A motor's power receptacle is screwed onto a machined seat on an aluminium housing, and the joint between them has to be sealed to IP65. All sizes are centred on the receptacle's axis.
- Receptacle: flange 38.1 mm square; the body passing through is 30 mm across.
- Housing: a hole of 31 mm in a seat 41.6 mm square, with 1.75 mm corner radii and a low rim.
- Four screws on a 29.4 mm square. Each runs in a steel spacer 4.5 mm across and 3.2 mm long, which sets the gap between flange and seat.
- Surroundings: coolant and oil, with the case at up to about 100 °C.
- Demand is 1,500 a year.

The spacers fix the closed gap at 3.2 mm, so the thickness follows from the squeeze: a 4 mm sheet is pressed by 20%, however hard the screws are tightened.

FKM withstands the oil and the heat. A flat shape can be cut on a steel-rule die, which costs far less than a rubber mould at this volume.

The outline is 41.1 mm square. It reaches 1.5 mm past the flange on every side and leaves 0.25 mm to the seat's rim. The middle hole matches the housing's 31 mm. The four holes are 4.5 mm, to fit round the spacers, and leave a web of 3.0 mm to the middle hole and 3.6 mm to the outer edge.

CAD program (FreeCAD, mm):

```python
"""Power gasket."""

import math
import FreeCAD as App
import Part
from FreeCAD import Vector

POWER_SOCKET = dict(thread=31.75, flange=38.1, holes=29.4, across=26.5, ring=6, circle=13, pin=2.4, thread_l=15)
SOCKET_NECK = 0.9
GASKET_T = 4
GASKET_RIM = 1.5
GASKET_CORNER_R = 1.5
SPACER = (3.2, 4.5, 3.2)  # bore, outside, length: the screws seat on it with the gasket squeezed by a fifth


def square_pattern(width, height=None):
    return [(a * width / 2, b * (height or width) / 2) for a, b in ((1, 1), (-1, 1), (-1, -1), (1, -1))]


def socket_hole_d(socket):
    return math.ceil(socket["thread"] - 2 * SOCKET_NECK + 0.3)


socket = POWER_SOCKET

side = socket["flange"] + 2 * GASKET_RIM
gasket = Part.makeBox(side, side, GASKET_T, Vector(-side / 2, -side / 2, 0))
corners = [e for e in gasket.Edges if e.BoundBox.ZLength > GASKET_T / 2]
gasket = gasket.makeFillet(GASKET_CORNER_R, corners)

holes = [Part.makeCylinder(socket_hole_d(socket) / 2, GASKET_T + 2, Vector(0, 0, -1))]
for x, y in square_pattern(socket["holes"]):
    holes.append(Part.makeCylinder(SPACER[1] / 2, GASKET_T + 2, Vector(x, y, -1)))
gasket = gasket.cut(holes)

result = gasket
Part.show(result)
```
